Behind the front bearing of a servo motor, one part keeps the bearing's outer ring in its seat, carries the holding brake and holds a plug for the brake's leads. Datum: the hub's face on the axis, z to the rear, y up.

- Bearing: 80 mm outside, flush with the hub or up to 0.05 mm below it. The outer ring's inner edge is at 67 mm; nothing else of the bearing may be touched.
- Hub: M5 threads on a 96 mm circle, at 0, 90, 180 and 270 degrees.
- Brake: flange 108 mm across on the same screws; its centring rim is 70.8 mm across and 2 mm deep. It holds 14 N m.
- The brake's 0.2 mm air gap depends directly on this part's thickness.
- Plug: base 26 x 7 mm at y 75.5, M3 screws at x ±10.
- Housing bore all round: 164 mm.
- 6,000 a year, at 105 C.

Thickness matters most, because every hundredth of a millimetre here goes into a 0.2 mm gap. A flat steel blank can be ground on both faces, so the part is one plate of DC01, blanked in a compound die and ground to 3 mm.

The disc is 112 mm across and backs the whole brake flange. Its 71 mm bore centres the brake's rim, and it overlaps the bearing's outer ring by 4.5 mm without reaching its inner edge. The brake's torque is no burden: 14 N m on a 48 mm radius is 73 N at each of four screws, which pass through 5.5 mm holes.

A tab 30 mm wide carries the plug and ends at y 80. Its rounded corners clear the housing by about 1 mm. The plug's two M3 threads are cut straight into the plate, where 3 mm gives six turns. Zinc plating keeps rust away from the bearing.

CAD program (CadQuery, mm):

```python
"""Bearing retainer."""

from math import cos, radians, sin
import cadquery as cq

CLEARANCE = {2.5: 2.9, 3: 3.4, 4: 4.5, 5: 5.5, 6: 6.6}
RETAINER_PCD = 96
BRAKE_PLUG_R = 75.5
BRAKE_PLUG_PITCH = 20
TAB_W, TAB_TOP = 30, 80
RETAINER_D, RETAINER_BORE, RETAINER_T = 112, 71, 3  # ground on both faces, since its thickness is part of the brake's gap


def polar(radius, angle):
    return radius * cos(radians(angle)), radius * sin(radians(angle))


def bolt_circle(pcd, count, start=0):
    return [polar(pcd / 2, start + k * 360 / count) for k in range(count)]


RETAINER_HOLES = bolt_circle(RETAINER_PCD, 4)
BRAKE_PLUG_HOLES = [(BRAKE_PLUG_PITCH / 2, BRAKE_PLUG_R), (-BRAKE_PLUG_PITCH / 2, BRAKE_PLUG_R)]


def retainer_blank():
    """A disc, and a tab that carries the brake's plug."""
    tab = cq.Workplane("XY").box(TAB_W, TAB_TOP, RETAINER_T, centered=(True, False, False))
    return (
        cq.Workplane("XY")
        .circle(RETAINER_D / 2)
        .extrude(RETAINER_T)
        .union(tab)
        .edges("|Z")
        .filter(lambda e: e.Center().y > 1)
        .fillet(3)
    )


retainer = (
    retainer_blank()
    .faces(">Z")
    .workplane(origin=(0, 0, 0))
    .hole(RETAINER_BORE)
    .pushPoints(RETAINER_HOLES)
    .hole(CLEARANCE[5])
    .pushPoints(BRAKE_PLUG_HOLES)
    .hole(3)
)

result = retainer
```
